Task: the see-through cover over a toy quadcopter's cabin. A child tips it back, and shuts it with one push. Datum: toy's centre, floor z 0, nose −y; mm.

Shut, it stands on a deck at z 41, 101 wide, y −71 to 74.5. A deck slot, 22.8 wide, y −67.9 to −61.6, through 1.4, is there to hold the front down.

It turns about y 64, z 70 in two fixed towers, x ±10.5 to ±21, y 37 to 73, up to z 75. Their seats are 4.7 across and open upward through throats from 0.6 noseward to 1.9 tailward of the axis; the front jaw can spring 0.9. At 100° open, it must meet stops at y 41, z 76.6, which reach out to x ±27.

The cabin inside is 84 wide from y −60, its front corners rounded to a radius of 24; its seat back reaches z 91 at y 26 to 42. Keep below z 125. Hands push it with 30 N, and the toy gets dropped. 30,000 a year.

The cover must be clear, yet bend at its catch and survive drops. Clarified PP does this at low cost; it is hazier than polystyrene but far less brittle. Injection moulding forms bubble, hinge and catch together, 1.4 mm thick and up to z 110.

The sides are open up to z 90. The figure stays in reach, and the mould's core forms the openings without slides.

Each pin is 4.4 mm across, with a flat 1.2 mm ahead of its axis. Shut, it measures 3.4 mm across the 2.5 mm throat and snaps in by springing the jaw 0.9 mm. Opening turns the full diameter across the throat. A cheek beside each tower carries the pin's outer end, and its heel meets the stop.

The catch is a leaf 21 mm long and about 2 mm thick that hooks 1.5 mm under the deck. Freeing it strains the root by about 1.5 × 2 × 1.5 / 21² = 1%. The recess behind stops the leaf after about 2.4 mm, so a thumb cannot overbend it.

The model, in FreeCAD:

```python
"""Canopy."""

import math
import FreeCAD as App
import Part
from FreeCAD import Vector

WIDTH, LENGTH, HEIGHT = 250, 260, 110
BELLY = 7
DECK = 41
WALL = 1.4
CANOPY_WALL = 1.4
FINE_DRAFT = 0.6
SHUT_OFF = 3  # lean of the edges along which a mould's cavity shuts on its core
PAST = 2  # a hollow runs this far out of its open side
SEAM_LINE = [(0, -73), (13, -72.5), (25, -71), (33, -67.5), (40, -61), (46, -50), (50, -34), (52.5, -8),
             (51.5, 12), (48.5, 32), (43, 50), (36, 64), (29, 71.5), (19, 75.5), (0, 76.5)]
BACKREST = [(DECK, 20, 17, 58, 8), (56, 19.4, 19.5, 56.5, 8), (69, 18, 22, 54, 8), (80, 14, 24, 49, 7), (91, 11, 26.5, 42, 6)]
CLIP_DROP = 0.3
CANOPY_LINE = [(0, -67.5), (13, -67), (24, -65.5), (31, -62.5), (38, -56), (44, -46), (48, -32), (50, -8),
               (49, 12), (47, 32), (43, 49), (37.5, 61.5), (30, 68), (20, 70), (0, 70.5)]
APEX_Y, FULLNESS, DOME_LEAN = 5, 2.3, 0.03
DOOR_FRONT, DOOR_BACK, DOOR_HALF, DOOR_TOP = -38, 33, 24, 90  # the open sides
DOOR_R, FOOT_R, TAIL_LIFT = 18, 4, 1
HINGE_Y = 64
HINGE_Z = 70
HINGE_D, HINGE_FLAT, HINGE_GAP, NOTCH_TOP = 4.4, 1.2, 0.5, 78  # the pins' flat lies this far before their axis
LUG_IN = 10.5
LUG_OUT = 21
CHEEK = [(-1, -28), (-10, -2), (-10.5, 25)]  # the front edge of the canopy's cheeks from the heel up, from the hinge's axis
CHEEK_T, LOBE_R, LOBE_L = 1.2, 3, 16
CATCH_W = 22
CATCH_L = 21
CATCH_T = 1.9
CATCH_ROOT = 2.1
RECESS, RECESS_SIDE, TAB_L = 4.3, 3.5, 4  # behind the catch and beside its foot; the tab under the recess's wall
HOOK_OUT, HOOK_NOSE, HOOK_TIP = 1.9, 3, 0.8
CLIP_Z = DECK - WALL - CLIP_DROP
CATCH_Y, HOOK_Z = CANOPY_LINE[0][1], CLIP_Z
LUG_LEAN = (HINGE_Z - DECK) * math.tan(math.radians(FINE_DRAFT))
CHEEK_X = LUG_OUT + LUG_LEAN + HINGE_GAP  # its inner face, at the deck


def tan(degrees):
    return math.tan(math.radians(degrees))


def mirrored(half):
    """The points of a symmetric section, from those on its right side."""
    return half + [(-u, v) for u, v in half[::-1] if u]


def yz(points, x=0, origin=(0, 0)):
    """Points of a side view, at x."""
    return [Vector(x, origin[0] + u, origin[1] + v) for u, v in points]


def xz(points, y=0):
    """Points of a front view, at y."""
    return [Vector(u, y, v) for u, v in points]


def profile(points, radii={}):
    """A flat face with straight sides; radii holds the radius of each rounded corner, by its index."""
    corners = []
    for k, p in enumerate(points):
        if k in radii:
            a = (points[k - 1] - p).normalize()
            b = (points[(k + 1) % len(points)] - p).normalize()
            half = a.getAngle(b) / 2
            reach = radii[k] / math.tan(half)
            middle = p + (a + b).normalize() * (radii[k] / math.sin(half) - radii[k])
            corners.append((p + a * reach, middle, p + b * reach))
        else:
            corners.append((p,))
    edges = []
    for k, corner in enumerate(corners):
        edges.append(Part.LineSegment(corners[k - 1][-1], corner[0]).toShape())
        if len(corner) == 3:
            edges.append(Part.Arc(*corner).toShape())
    return Part.Face(Part.Wire(edges))


def smooth(points, guide):
    """A closed cubic spline through the points; splines that share a guide loft without twist."""
    steps = [math.hypot(b[0] - a[0], b[1] - a[1]) for a, b in zip(guide, guide[1:] + guide[:1])]
    start = (points[1] - points[-1]) * (1 / (steps[0] + steps[-1]))
    knots = [0.0]
    for step in steps:
        knots.append(knots[-1] + step)
    # Each point is a blend of three poles: eliminate forwards, then substitute backwards
    spans = [0.0] + steps + [0.0]
    rows = [(points[0] + start * (steps[0] / 3), 0.0)]
    for i in range(1, len(points)):
        h0, h1, h2, h3 = spans[i - 1:i + 3]
        before = h2 ** 2 / ((h0 + h1 + h2) * (h1 + h2))
        after = h1 ** 2 / ((h1 + h2 + h3) * (h1 + h2))
        pivot = 1 - before - after - before * rows[-1][1]
        rows.append(((points[i] - rows[-1][0] * before) * (1 / pivot), after / pivot))
    poles = [points[0], points[0] - start * (steps[-1] / 3)]
    for known, factor in reversed(rows):
        poles.append(known - poles[-1] * factor)
    poles.append(points[0])
    curve = Part.BSplineCurve()
    curve.buildFromPolesMultsKnots(poles[::-1], [4] + [1] * (len(steps) - 1) + [4], knots, False, 3)
    return Part.Wire([curve.toShape()])


def outline(half, z, inset=0.0):
    """A smooth, symmetric plan outline at height z, drawn in by inset."""
    points = [Vector(x, y, z) for x, y in mirrored(half)]
    ways = [(p - points[k - 1]).normalize() + (points[(k + 1) % len(points)] - p).normalize() for k, p in enumerate(points)]
    return smooth([p + Vector(-way.y, way.x, 0).normalize() * inset for p, way in zip(points, ways)], mirrored(SEAM_LINE))


def dome(inset):
    """The bubble, or the room in it."""
    sections = [outline(CANOPY_LINE, DECK - PAST, inset - PAST * DOME_LEAN)]
    for angle in (*range(0, 90, 10), 87):
        rise, size = (f(math.radians(angle)) ** (2 / FULLNESS) for f in (math.sin, math.cos))
        size *= 1 - DOME_LEAN * rise
        line = [(x * size, APEX_Y + (y - APEX_Y) * size) for x, y in CANOPY_LINE]
        sections.append(outline(line, DECK + (HEIGHT - DECK - inset) * (rise if angle <= 80 else 1), inset * size))
    return Part.makeLoft(sections, True, False, False, 8)


def cheek_x(z):
    """The inner and the outer face of the right cheek, at height z."""
    lean = (z - DECK) * tan(FINE_DRAFT)
    return CHEEK_X - lean, CHEEK_X + CHEEK_T + lean


def recess(wall):
    """The recess in the windscreen that the catch hangs in, or with a wall its back, which runs up into the bubble"""
    sections = []
    for rise in (0, PAST + CATCH_L * (2 if wall else 1)):
        back, side = (rise * tan(lean) for lean in ((FINE_DRAFT, FINE_DRAFT) if wall else (-FINE_DRAFT, -SHUT_OFF)))
        x = CATCH_W / 2 + RECESS_SIDE + wall + side
        y = CATCH_Y + RECESS + wall + back
        front = y - (2 * RECESS + wall + back + side)
        z = DECK - PAST + rise
        corners = [Vector(-x, front, z), Vector(x, front, z), Vector(x, y, z), Vector(-x, y, z)]
        sections.append(profile(corners, {k: 0.8 + wall for k in range(4)}).OuterWire)
    return Part.makeLoft(sections, True, True)


def catch():
    """A leaf that hangs from the recess's brow and hooks under the deck. A thumb presses it back against the recess's wall, and no further"""
    lean, hook = CATCH_L * tan(FINE_DRAFT), HOOK_Z - DECK
    side = [(0, hook), (-HOOK_OUT, hook), (-HOOK_OUT, hook - 0.5), (CATCH_T - 0.1 - HOOK_TIP, hook - HOOK_NOSE), (CATCH_T - 0.1, hook - HOOK_NOSE), (CATCH_T, 0),
            (CATCH_ROOT + lean, CATCH_L), (RECESS + lean, CATCH_L), (RECESS + lean, CATCH_L + CATCH_T), (lean, CATCH_L + CATCH_T)]
    leaf = profile(yz(side, -CATCH_W, (CATCH_Y, DECK)), {9: CATCH_T, 6: CATCH_T / 3}).extrude(Vector(2 * CATCH_W, 0, 0))
    tip, root = [(CATCH_W / 2 + h * tan(SHUT_OFF), DECK + h) for h in (hook - HOOK_NOSE, CATCH_L)]
    face = mirrored([tip, root, (root[0] - lean, root[1] + 2 * CATCH_T)])
    return leaf.common(profile(xz(face), {0: HOOK_NOSE / 2, 5: HOOK_NOSE / 2}).extrude(Vector(0, -LENGTH / 2, 0)))


def canopy_cuts():
    """All that is cut from the bubble from below: its foot, the open sides, the notch for the lugs, the recess for the catch."""
    reach, tail, web = LENGTH / 2, DECK + TAIL_LIFT, LUG_IN - HINGE_GAP
    side = [(-reach, 0), (reach, 0), (reach, tail), (DOOR_BACK, tail), (DOOR_HALF, DOOR_TOP), (-DOOR_HALF, DOOR_TOP), (DOOR_FRONT, DECK), (-reach, DECK)]
    doors = profile(yz(side, -reach), {3: FOOT_R, 4: DOOR_R, 5: DOOR_R, 6: FOOT_R}).extrude(Vector(2 * reach, 0, 0))
    notch = mirrored([(CHEEK_X, DECK), (cheek_x(NOTCH_TOP)[0], NOTCH_TOP), (web + 0.1, NOTCH_TOP), (web, HINGE_Z)])
    notch = profile(xz(notch, BACKREST[-1][3])).extrude(Vector(0, DOOR_BACK, 0))
    return doors.fuse([notch, recess(0)]).removeSplitter()


def hinge_pin():
    """The right pin, from the web between the lugs to the cheek. It passes the throat by its flat, and locks in the jaws as it turns"""
    web = LUG_IN - HINGE_GAP
    half = math.sqrt((HINGE_D / 2) ** 2 - HINGE_FLAT ** 2)
    low, back, high = yz([(-HINGE_FLAT, -half), (HINGE_D / 2, 0), (-HINGE_FLAT, half)], web - CHEEK_T, (HINGE_Y, HINGE_Z))
    wire = Part.Wire([Part.Arc(low, back, high).toShape(), Part.LineSegment(high, low).toShape()])
    return Part.Face(wire).extrude(Vector(CHEEK_X - web + CHEEK_T, 0, 0))


def lobe():
    """The root on the right cheek's back, drawn on the lean of that face."""
    lean = math.radians(FINE_DRAFT)

    def on_cheek(u, v):
        return Vector(CHEEK_X + CHEEK_T - v * math.sin(lean), HINGE_Y + u, HINGE_Z + v * math.cos(lean))

    # The round top ends where it meets the straight front edge
    meet = 2 * LOBE_R ** 2 / (LOBE_R ** 2 + LOBE_L ** 2)
    start, top, end = on_cheek(LOBE_R, 0), on_cheek(0, LOBE_R), on_cheek(-LOBE_R * (1 - meet), -LOBE_L * meet)
    foot = [end, on_cheek(0, -LOBE_L), on_cheek(LOBE_R + LOBE_L * tan(SHUT_OFF), -LOBE_L), start]
    edges = [Part.Arc(start, top, end).toShape()] + [Part.LineSegment(a, b).toShape() for a, b in zip(foot, foot[1:])]
    return Part.Face(Part.Wire(edges)).extrude(Vector(-2 * CHEEK_T, 0, 0))


def both(shape):
    """A shape on the right side and its mirror image on the left."""
    return [shape, shape.mirror(Vector(0, 0, 0), Vector(1, 0, 0))]


cheek = profile(yz([(CHEEK[0][0], -HINGE_Z / 2), *CHEEK, (LUG_OUT, CHEEK[-1][1]), (LUG_OUT, -HINGE_Z / 2)], 0, (HINGE_Y, HINGE_Z)))
cheek = cheek.extrude(Vector(WIDTH / 2, 0, 0))
slab = profile(xz([(x, BELLY) for x in cheek_x(BELLY)] + [(x, HEIGHT) for x in cheek_x(HEIGHT)[::-1]]))
cheek = cheek.common(slab.extrude(Vector(0, LENGTH / 2, 0)))

# A cheek along each side of the notch carries a pin, and ends in the heel that stops the open canopy
room = dome(CANOPY_WALL).cut(both(cheek)).cut(recess(CANOPY_WALL))

# A pin's two roots: a lobe on the cheek's back, and a gusset under the web
rise = NOTCH_TOP - HINGE_Z - PAST
gusset = profile(yz([(-HINGE_FLAT, 0), (HINGE_FLAT, 0), (-HINGE_FLAT - rise * tan(SHUT_OFF), rise)],
                    LUG_IN - HINGE_GAP - CHEEK_T, (HINGE_Y, HINGE_Z))).extrude(Vector(2 * CHEEK_T, 0, 0))
roots = both(lobe()) + both(gusset)

part = dome(0).cut(room)
part = part.fuse(roots).removeSplitter()
part = part.cut(canopy_cuts())
part = part.fuse(both(hinge_pin())).removeSplitter()
part = part.fuse(catch()).removeSplitter()

# A tab behind the hook guards it, and stands in the deck's slot so that a press bends the leaf and not the whole canopy
tab_half = CATCH_W / 2 - HOOK_NOSE
tab = profile(yz([(0, 0), (0.1, -TAB_L), (CANOPY_WALL / 2 + 0.1, -TAB_L), (CANOPY_WALL - 0.05, -WALL), (CANOPY_WALL, 0)],
                 -tab_half, (CATCH_Y + RECESS, DECK))).extrude(Vector(2 * tab_half, 0, 0))

result = part.fuse(tab).removeSplitter()
Part.show(result)
```
